- A magnetic stirrer's motor hangs inside its housing on this part; 10,000 a year.
- Datum: the motor shaft's axis, with x through the two housing bosses.
- Bosses: at x = ±40, facing down, 8 mm across, tapped M4.
- Motor, below the part: 42 mm across, with a centring boss 12 mm across and 1.5 mm high on its top face. Three M3 threads lie at 14 mm radius, at 60, 180 and 300° from +x.
- Rotor, above: its 14 mm hub turns 5 mm over the motor's face. Two strong magnets pass 14 mm over that face, at up to 2,000 rpm. They must not feel preferred positions.
- The rotor has 2 mm of air above it. Any thickness here lowers the magnets, which weakens stirring.
- Load: motor and rotor weigh 1.8 N; torque is about 10 mN m.
- Room: 98 mm along x, 40 mm across.
- Air inside reaches about 76 °C.

The loads are tiny; the magnets decide the material. A long plate of ordinary steel under them would pull them towards its ends and make the rotor cog. Stainless 304 is non-magnetic, and a flat plate needs only piercing and blanking.

- **Thickness.** 1.5 mm ends flush with the motor's centring boss and costs little magnet height. Even a strip only 14 mm wide over the 80 mm between screws would sag 1.8 × 80³ / (48 × 193,000 × 3.9) = 0.03 mm, so the magnets keep their height.
- **Outline.** 94 x 38 mm, narrowing to 14 mm at both ends, with 3 mm corner radii. The wide middle backs most of the motor's face, and the ends reach 3 mm past the bosses.
- **Centre hole.** 12.2 mm locates the motor's boss within 0.1 mm all round.
- **Screw holes.** Three of 3.4 mm take the motor's M3 screws, and two of 4.5 mm take M4 screws into the housing. At least 4.7 mm of metal is left round them, three times the thickness, so the holes pierce cleanly.

The model, in build123d:

```python
"""Motor bracket. Non-magnetic, so that the magnets above it don't cog."""

from math import cos, radians, sin
from build123d import *

CUT = Mode.SUBTRACT


def polar(r, angle):
    return r * cos(radians(angle)), r * sin(radians(angle))


def both(x, y):
    return [(x, y), (-x, y)]


BRACKET_R = 40
BRACKET_W = 38
BRACKET_T = 1.5
MOTOR_BOSS = 12
BRACKET_OUTLINE = [(side * x, side * y) for side in (1, -1) for x, y in ((BRACKET_R + 7, -7), (BRACKET_R + 7, 7), (20, BRACKET_W / 2), (-20, BRACKET_W / 2))]
MOTOR_SCREWS = [polar(14, angle) for angle in (60, 180, 300)]
BRACKET_CORNER, BRACKET_PILOT, BRACKET_HOLES = 3, MOTOR_BOSS + 0.2, [(4.5, both(BRACKET_R, 0)), (3.4, MOTOR_SCREWS)]

with BuildPart() as bracket:
    with BuildSketch() as outline:
        Polygon(*BRACKET_OUTLINE, align=None)
        fillet(outline.vertices(), BRACKET_CORNER)
        Circle(BRACKET_PILOT / 2, mode=CUT)
        for d, places in BRACKET_HOLES:
            with Locations(*places):
                Circle(d / 2, mode=CUT)
    extrude(amount=BRACKET_T)

result = bracket.part
```
